This rear half of a lathe chuck seats it on the spindle and supports three pinions. In mm, forward from the spindle face; angles anticlockwise from the front.

- Spindle: taper 63.513 at the face, 7°7'30" a side, 11 high. On an 85 circle: M10 studs from 15° every 120°, 30 kN each; a 14.25 drive button at 75°, 6.5 deep.
- Front half: joint at 25, register 99.00 × 7. At radius 55, six M6 × 25 socket screws from 30° enter 8; a 5 mm dowel at 0° enters 7.
- Pinions from 60° every 120°, axes at 25: journal 27.95, radius 52.7 to 60; pilot 11.95, radius 23 to 35, 5 kN. M6 screws with 4 mm ends, radius 51.9 from 47.2°, hold them.
- Disc: back at 33.05, radius 24 to 31, stopped with 0.05 float; teeth from radius 35.
- 30 mm bar passes. Balanced for 4,500 rpm.
- Yearly need: 3,000.

Centring depends on the taper and the seating face being true to each other, so both are ground together. The blank is a forged C45 flange, turned and milled; C45 is strong enough for the stud threads without hardening. A relief 2 mm wide behind the taper lets the wheel run out, and makes the socket 13 mm deep for the 11 mm nose.

A central boss, 69 mm across, rises to 33 mm. Its face stops the disc and its body holds the 12 mm pilot bores. The pilots bear over about 10.5 mm: 5 kN / (12 × 10.5 mm) = 40 MPa. A grease ring in the face feeds a channel to each pilot.

The spigot measures 99.01 mm, 0.01 mm tight in the register, and is drawn home by the screws. Their 6 mm heads sit in counterbores 8 mm deep, clear of the spindle. Two 9 mm drillings, roughly opposite the button's pocket, help to balance it.

The part in CadQuery (millimetres):

```python
"""Rear body. z = 0 is the chuck's front face and z runs forward, so the spindle face lies at z = -65."""

from math import atan2, cos, degrees, hypot, radians, sin
import cadquery as cq

BODY_R, BORE_R = 125 / 2, 35 / 2
SEAM, RIM_END = 40, 60
LENGTH = 65
BREAK = 0.5
JAW_ANGLES = (0, 120, 240)
PINION_ANGLES = (60, 180, 300)
HUB_R = 24
REGISTER_R = 49.5
BORE_END = 43
THRUST_FACE, THRUST_R = 32, 34.5
SPIGOT_H, SPIGOT_R = 6, REGISTER_R + 0.01 / 2  # H6/m5, drawn home by the screws
CHANNEL_W, RING_DEPTH, CHANNEL_DEPTH = 3, 1, 3  # grease ring in the thrust face, and a channel to each pinion
TAPER_R, TAPER_SLOPE, TAPER_L = 63.513 / 2, 1 / 8, 11  # 7 deg 7 min 30 s a side
RELIEF_R, RELIEF_W, FLARE_R = 31, 2, 26
STUD_CIRCLE_R, STUD_ANGLE = 85 / 2, 15
BUTTON_D, BUTTON_DEPTH, BUTTON_ANGLE = 14.7, 6.5, 75  # takes the spindle's drive button
BALANCE_DEPTH, BALANCE_ANGLES = 11.5, (215, 275)  # two drillings balance the button's pocket and the chuck's three jaws, whose teeth stand at different radii
STUD_D = 10
STUD_PITCH = 1.5
STUD_TAP, STUD_DRILL = 17, 20
SCREW_D = 6
SCREW_PITCH = 1
SCREWS, SCREW_CIRCLE_R, SCREW_ANGLE = 6, 55, 30
SCREW_HOLE = 6.6
SCREW_SEAT_D = 11
SCREW_SEAT = 8
DOWEL_D = 5
DOWEL_IN = 9
DOWEL_ROOM = 2
DOWEL_VENT = 3
DOWEL_PRESS_D = DOWEL_D - 0.01
RETAINER_SEAT_D, RETAINER_SEAT = 9, 2.7
RETAINER_TAP, RETAINER_DRILL = 11.5, 13
PIN_BESIDE = 11.5
PIN_HOLE = 4.1
RUN_OUT = 1.2  # pitches of a tapped hole that are opened for a rolled thread's end
HEEL = 48.5
JOURNAL_D = 28
NECK_W = 4.2
PILOT_D = 12
PILOT_FLOOR = 22
SEAT_FLOOR = 34


def polar(radius, angle):
    return radius * cos(radians(angle)), radius * sin(radians(angle))


def pinion_plane(angle, radius=0):
    """z runs outward along a pinion's axis, x toward the chuck's face."""
    return cq.Plane(origin=(*polar(radius, angle), -SEAM), xDir=(0, 0, 1), normal=(*polar(1, angle), 0))


SCREW_PLACES = [polar(SCREW_CIRCLE_R, SCREW_ANGLE + n * 360 / SCREWS) for n in range(SCREWS)]
STUD_PLACES = [polar(STUD_CIRCLE_R, STUD_ANGLE + a) for a in JAW_ANGLES]
RETAINER_R = hypot(HEEL + NECK_W / 2, PIN_BESIDE)
RETAINER_ANGLE = degrees(atan2(-PIN_BESIDE, HEEL + NECK_W / 2))
RETAINER_PLACES = [polar(RETAINER_R, RETAINER_ANGLE + a) for a in PINION_ANGLES]
BUTTON_PLACE, DOWEL_PLACE = polar(STUD_CIRCLE_R, BUTTON_ANGLE), (SCREW_CIRCLE_R, 0)
BALANCE_PLACES = [polar(STUD_CIRCLE_R, a) for a in BALANCE_ANGLES]

taper_end, spigot_top = TAPER_L - LENGTH, SPIGOT_H - SEAM
body = (
    cq.Workplane("XZ")
    .polyline([
        (BORE_R, -BORE_END), (BORE_R, -THRUST_FACE - BREAK), (BORE_R + BREAK, -THRUST_FACE),
        (THRUST_R - BREAK, -THRUST_FACE), (THRUST_R, -THRUST_FACE - BREAK), (THRUST_R, spigot_top),
        (SPIGOT_R - BREAK, spigot_top), (SPIGOT_R, spigot_top - BREAK), (SPIGOT_R, -SEAM),
        (BODY_R - BREAK, -SEAM), (BODY_R, -SEAM - BREAK), (BODY_R, -RIM_END), (BODY_R + RIM_END - LENGTH, -LENGTH),
        (TAPER_R + BREAK, -LENGTH), (TAPER_R - BREAK * TAPER_SLOPE, BREAK - LENGTH),
        (TAPER_R - TAPER_L * TAPER_SLOPE, taper_end), (RELIEF_R, taper_end),
        (RELIEF_R, taper_end + RELIEF_W), (FLARE_R, taper_end + RELIEF_W)])
    .close()
    .revolve(360, (0, 0, 0), (0, 1, 0))
)

for angle in PINION_ANGLES:  # pinion seats and pilot bores
    for diameter, floor in ((JOURNAL_D, SEAT_FLOOR), (PILOT_D, PILOT_FLOOR)):
        body = body.cut(cq.Workplane(pinion_plane(angle, floor)).circle(diameter / 2).extrude(BODY_R))

thrust_face = cq.Workplane("XY", origin=(0, 0, -THRUST_FACE))
grease_ring = (
    thrust_face.circle(HUB_R + CHANNEL_W / 2).circle(HUB_R - CHANNEL_W / 2).extrude(-RING_DEPTH)
)
body = body.cut(grease_ring)
channels = (
    cq.Workplane("XY", origin=(0, 0, -THRUST_FACE))
    .polarArray(THRUST_R, PINION_ANGLES[0], 360, len(PINION_ANGLES))
    .slot2D(2 * (THRUST_R - HUB_R) + CHANNEL_W, CHANNEL_W)  # opens on the pilot, and ends at the teeth
    .extrude(-CHANNEL_DEPTH)
)
body = body.cut(channels)

# the dowel's seat, vented, and open to a punch from behind
body = (
    body.copyWorkplane(cq.Workplane("XY", origin=(0, 0, -SEAM)))
    .pushPoints([DOWEL_PLACE])
    .cboreHole(DOWEL_VENT, DOWEL_PRESS_D, DOWEL_IN + DOWEL_ROOM)
)

for places, diameter, depth in (
        (SCREW_PLACES, SCREW_HOLE, LENGTH - SEAM), (SCREW_PLACES, SCREW_SEAT_D, SCREW_SEAT),
        (RETAINER_PLACES, PIN_HOLE, LENGTH - SEAM), (RETAINER_PLACES, RETAINER_SEAT_D, RETAINER_SEAT),
        (RETAINER_PLACES, SCREW_D, RETAINER_TAP), (RETAINER_PLACES, SCREW_D - SCREW_PITCH, RETAINER_DRILL),
        (STUD_PLACES, STUD_D, STUD_TAP), (STUD_PLACES, STUD_D - STUD_PITCH, STUD_DRILL),
        (RETAINER_PLACES, SCREW_HOLE, RETAINER_SEAT + RUN_OUT * SCREW_PITCH),
        (STUD_PLACES, SCREW_SEAT_D, RUN_OUT * STUD_PITCH), ([BUTTON_PLACE], BUTTON_D, BUTTON_DEPTH),
        (BALANCE_PLACES, RETAINER_SEAT_D, BALANCE_DEPTH)):
    body = body.cut(
        cq.Workplane("XY", origin=(0, 0, -LENGTH)).pushPoints(places).circle(diameter / 2).extrude(depth)
    )

result = body
```
